At each rear corner of a cleaning robot an ultrasonic sensor looks straight down for the edge of the panel. This part holds it to the vertical side wall. The sensor is a 30 mm square block, 44 high, that weighs 40 g. Four M3 threads in its top face form a 22 mm square. Its middle must hang 21 mm out from the wall, with nothing underneath it. The wall offers two M4 threads, one above the other, 15 and 28 mm above the sensor's top face and in line with its middle. Left and right walls are alike. The place is outdoors and gets splashed. 400 a year are needed.

A 40 g sensor puts no real load on its holder, so the job is to place it cheaply. One strip of 2 mm 5052 aluminium, laser-cut and bent once to a right angle, does that. This grade folds at a 2 mm inside radius and stands the weather under powder coat.

The upright leg is 35 mm high, with 4.5 mm holes at 15 and 28 mm. The shelf reaches 37 mm from the wall and is 32 mm wide, so it covers the sensor with 1 mm to spare at its three free edges. Four 3.4 mm holes let the sensor hang from screws put in from above, and its downward view stays free.

Both hole patterns are symmetrical about the middle of the strip. The same part therefore fits the left and the right wall.

The part in build123d (millimetres):

```python
"""Rear sensor bracket."""

from build123d import *

SHEET = 2  # thickness of the strip; the inside bend radius is the same
CLEAR = {3: 3.4, 4: 4.5, 5: 5.5, 6: 6.6, 8: 9}  # clearance holes
BOX_X = 214
SENSOR_W = 30
SENSOR_HOLES = 22
SENSOR_TOP = 141
REAR_SENSOR, REAR_BRACKET_Z = (BOX_X + 21, 17), (156, 169)


def seat(at, way, x_dir=None):
    """A place whose z points along way."""
    return Plane(origin=at, x_dir=x_dir, z_dir=way).location


def folded(plane, points, t, radius=None):
    """The section of sheet t thick, folded along a centre line."""
    with BuildSketch(plane) as section:
        with BuildLine():
            FilletPolyline(*points, radius=(radius or t) + t / 2)
        trace(line_width=t)
    return section.sketch


def bores(places, d, depth):
    """Discs from which holes are cut: each lies depth inside its place."""
    with BuildSketch(*[Plane(p).offset(-depth) for p in places]) as discs:
        Circle(d / 2)
    return discs.sketch


middle = REAR_SENSOR[0] - BOX_X
with BuildPart() as bracket:
    path = [(SHEET / 2, REAR_BRACKET_Z[1] + 7 - SENSOR_TOP), (SHEET / 2, SHEET / 2), (middle + SENSOR_W / 2 + 1, SHEET / 2)]
    extrude(folded(Plane.XZ, path, SHEET), amount=SENSOR_W / 2 + 1, both=True)
    extrude(bores([seat((0, 0, z - SENSOR_TOP), (1, 0, 0)) for z in REAR_BRACKET_Z], CLEAR[4], 0), amount=SHEET, mode=Mode.SUBTRACT)
    with Locations((middle, 0, SHEET)):
        with GridLocations(SENSOR_HOLES, SENSOR_HOLES, 2, 2):
            Hole(CLEAR[3] / 2, SHEET)

result = bracket.part
```
